This link nods a toy dinosaur's head from the drive shaft, once a turn at 61 rpm. Yearly need: 60,000.

Datum: centre of the eccentric disc; x toward the head's pin.
- The disc is 9 mm across, with 1.4 mm throw. Between its flange and the gearbox wall there is 3.4 mm.
- The head's pin is 4 mm across, at x = 48.7 mm, with 3.2 mm between its shoulders. The neck's wall curves in close to the outer rim of this end.
- A battery box has its corner at x = 22.4 mm, 2.85 mm to the belly side of the line of centres.
- The gearbox wall is open 7.6 mm to the back side of that line and 5 mm to the belly side.
- A hand on the snout pushes the link with up to 137 N. Joints are greased.

A straight bar 7 mm wide would run into the battery box as the crank turns, so the rod is bowed 3 mm toward the back. That leaves over 2 mm at the box's corner in the position given, enough for the eccentric's motion.

The bow costs bending. At 137 N the 7 x 3 mm section carries 137 / 21 = 6.5 MPa in compression and 137 x 3 / 24.5 = 17 MPa in bending, 23 MPa together. Acetal takes that, and runs greased on both pins without bushes. Sideways, a pinned strut of this section buckles at about 177 N; the flange and shoulders beside its ends help it.

Both eyes have 0.2 mm of play. The big one has a wall of 1.7 mm, the small one 1.8 mm. A 0.6 mm chamfer on the small eye's outer face clears the curve of the neck. The flat shape moulds in a simple tool.

The model, in build123d:

```python
"""Neck rod. Bowed, to pass over the battery box."""

import math
from build123d import *

DRAFT = 0.7
PLAY = 0.2  # running fits of moulded pieces
LEAD = 0.4  # chamfers that lead a pin into its hole
HIP = (3, 102)
NECK = (-55, 147)


def toward(start, length, degrees):
    """The point at a length and an angle from another."""
    return (start[0] + length * math.cos(math.radians(degrees)), start[1] + length * math.sin(math.radians(degrees)))


def heading(start, end):
    return math.degrees(math.atan2(end[1] - start[1], end[0] - start[0]))


TRUNK_SLOPE = -33


def aside(point):
    """A place in side view, turned into the axes of CRANK_AT: from the hip, x along the trunk to the tail, y to the back."""
    return toward((0, 0), math.dist(HIP, point), heading(HIP, point) - TRUNK_SLOPE)


CRANK_AT = (-30, 15)
ROD_PIN, ROD_Z, ECCENTRIC, ECCENTRIC_D = toward(NECK, 13, 228), (7.7, 10.7), 1.4, 9
ROD_WIDTH, ROD_PIN_D = 7, 4
ROD_CHAMFER = 0.6  # on the small eye, where the neck's wall curves in
ROD_ANGLE = heading(CRANK_AT, aside(ROD_PIN))
ROD_EYE = toward(CRANK_AT, ECCENTRIC, ROD_ANGLE)
ROD_LENGTH = math.dist(ROD_EYE, aside(ROD_PIN))


def post(at, d, z0, z1, draft=DRAFT):
    """A round post, d across at z0 and narrowing by the draft toward z1."""
    base, high = Plane((*at, z0), x_dir=(1, 0, 0), z_dir=(0, 0, z1 - z0)), abs(z1 - z0)
    return Solid.make_cone(d / 2, d / 2 - high * math.tan(math.radians(draft)), high, base) if draft else Solid.make_cylinder(d / 2, high, base)


def peg(at, d, z0, z1, draft=DRAFT, lead=LEAD):
    """A post with a chamfered tip."""
    solid = post(at, d, z0, z1, draft)
    return solid.chamfer(lead, None, [solid.edges().filter_by(GeomType.CIRCLE).sort_by_distance((*at, z1))[0]])


def cut(*solids):
    add(list(solids), mode=Mode.SUBTRACT)


thick, small_eye = ROD_Z[1] - ROD_Z[0], (ROD_LENGTH, 0)
with BuildPart() as link:
    with BuildSketch():
        SlotArc(Edge.make_three_point_arc((0, 0), (ROD_LENGTH / 2, -3), small_eye).trim(0, 1 - ROD_PIN_D / 2 / ROD_LENGTH), ROD_WIDTH)
        Circle(ECCENTRIC_D / 2 + 1.8)
        Circle((ECCENTRIC_D + PLAY) / 2, mode=Mode.SUBTRACT)
    extrude(amount=thick)
    add(peg(small_eye, ROD_PIN_D + 3.8, 0, thick, 0, ROD_CHAMFER))
    cut(post(small_eye, ROD_PIN_D + PLAY, 0, thick, 0))

result = link.part
```
